- Flexible strip that joins two leaves of a folding solar panel, one strip on the front and one on the back. 40,000 a year.
- Datum: the fold line, at mid-width.
- The leaves' soft, sewable edges start 11.5 mm to each side of the fold, and their rigid boards and cloth windows at 19 mm. Stitch lines run at ±17 mm.
- Edge tapes, standing 0.5 mm above the cloth, begin at ±134.5 mm along the fold. The strip should lie level with them.
- When shut, the fold wraps a stack 12 mm thick, turning through 180 degrees.
- Pull across the fold: 50 N. Each seam is interrupted for up to 26 mm by a wire joint.
- No raw edge may show or fray.
- Outdoors, -20 to +65 °C.

The strip has to bend easily and end in neat edges, so I use light coated polyester, 0.25 mm thick, with both long edges turned under by 6 mm. Two layers then come to about 0.5 mm, level with the edge tapes.

It is 38 mm wide, from window edge to window edge, and 269 mm long, which fills the space between the tapes. The stitches run 2 mm inside the folded edge and 4 mm from the hidden raw one, so they hold both layers even if the seam wanders a little. With 243 mm of seam left, 50 N is only 0.2 N/mm.

Two shallow creases, about 0.4 mm deep, lie 6 mm to either side of the fold line. They are 12 mm apart, like the faces of the stack they wrap. Hems and creases are set in a hot press, and the strip is then trimmed to length with a hot knife. Its two short ends have no hem and only butt against the tapes, so a cold cut would fray there; the hot knife melts the threads together.

The model, in CadQuery:

```python
"""Wide hinge, for the fold between the middle and the handle panel.

The fold line is at X = 0. The strip runs along it from one end at Y = 0 to the other at Y = -269,
so the brief's mid-length is at Y = -134.5. The outer face is up, and the hems are underneath.
"""

from math import cos, radians, sin, tan
import cadquery as cq

PANEL_X = (145, 430, 728)  # far, middle and handle panel
PANEL_PITCH = [b - a for a, b in zip(PANEL_X, PANEL_X[1:])]  # across the outer and the inner fold
WINDOW_L = 260
WINDOW_W = 269
CLOTH_T = 0.5
STRIP_W = [pitch - WINDOW_L for pitch in PANEL_PITCH]
STRIP_T, HEM_GAP = CLOTH_T / 2, 0.05  # the strips are 300 denier, so that their hems lie level with the bindings
CREASE_X, CREASE_HALF, CREASE_ANGLE, CREASE_R = ([0], [-6, 6]), 1.5, 16, 1.5  # shallow, so that the hems can be trimmed
TURN_IN = 6
fold = 1

angle, half_t = radians(CREASE_ANGLE), STRIP_T / 2
depth, edge, drop = CREASE_HALF * tan(angle), STRIP_W[fold] / 2 - STRIP_T - HEM_GAP / 2, STRIP_T + HEM_GAP


def crease_arcs(offset):
    """Start, middle and end of each bend, from left to right, at an offset from the middle of the cloth."""
    shoulder = CREASE_HALF + CREASE_R * tan(angle / 2)
    root = CREASE_R / cos(angle) - depth
    arcs = []
    for x in CREASE_X[fold]:
        for cx, cy, r, a, b in (
            (x - shoulder, -CREASE_R, CREASE_R + offset, 0, angle),
            (x, root, offset - CREASE_R, angle, -angle),
            (x + shoulder, -CREASE_R, CREASE_R + offset, -angle, 0),
        ):
            arcs.append([(cx + r * sin(t), cy + r * cos(t)) for t in (a, (a + b) / 2, b)])
    return arcs


hem_end = edge - TURN_IN
outer, inner = drop / 2 + half_t, drop / 2 - half_t  # radii of the turned edges

# left hem and upper face
profile = (
    cq.Workplane("XZ", origin=(0, 0, STRIP_T / 2))
    .moveTo(-hem_end, -drop - half_t)
    .lineTo(-edge, -drop - half_t)
    .threePointArc((-edge - outer, -drop / 2), (-edge, half_t))
)
for start, middle, end in crease_arcs(half_t):
    profile = profile.lineTo(*start).threePointArc(middle, end)

# right hem
profile = (
    profile.lineTo(edge, half_t)
    .threePointArc((edge + outer, -drop / 2), (edge, -drop - half_t))
    .lineTo(hem_end, -drop - half_t)
    .lineTo(hem_end, -drop + half_t)
    .lineTo(edge, -drop + half_t)
    .threePointArc((edge + inner, -drop / 2), (edge, -half_t))
)

# lower face, back to the left hem
for start, middle, end in reversed(crease_arcs(-half_t)):
    profile = profile.lineTo(*end).threePointArc(middle, start)
profile = (
    profile.lineTo(-edge, -half_t)
    .threePointArc((-edge - inner, -drop / 2), (-edge, -drop + half_t))
    .lineTo(-hem_end, -drop + half_t)
    .close()
)

result = profile.extrude(WINDOW_W)
```
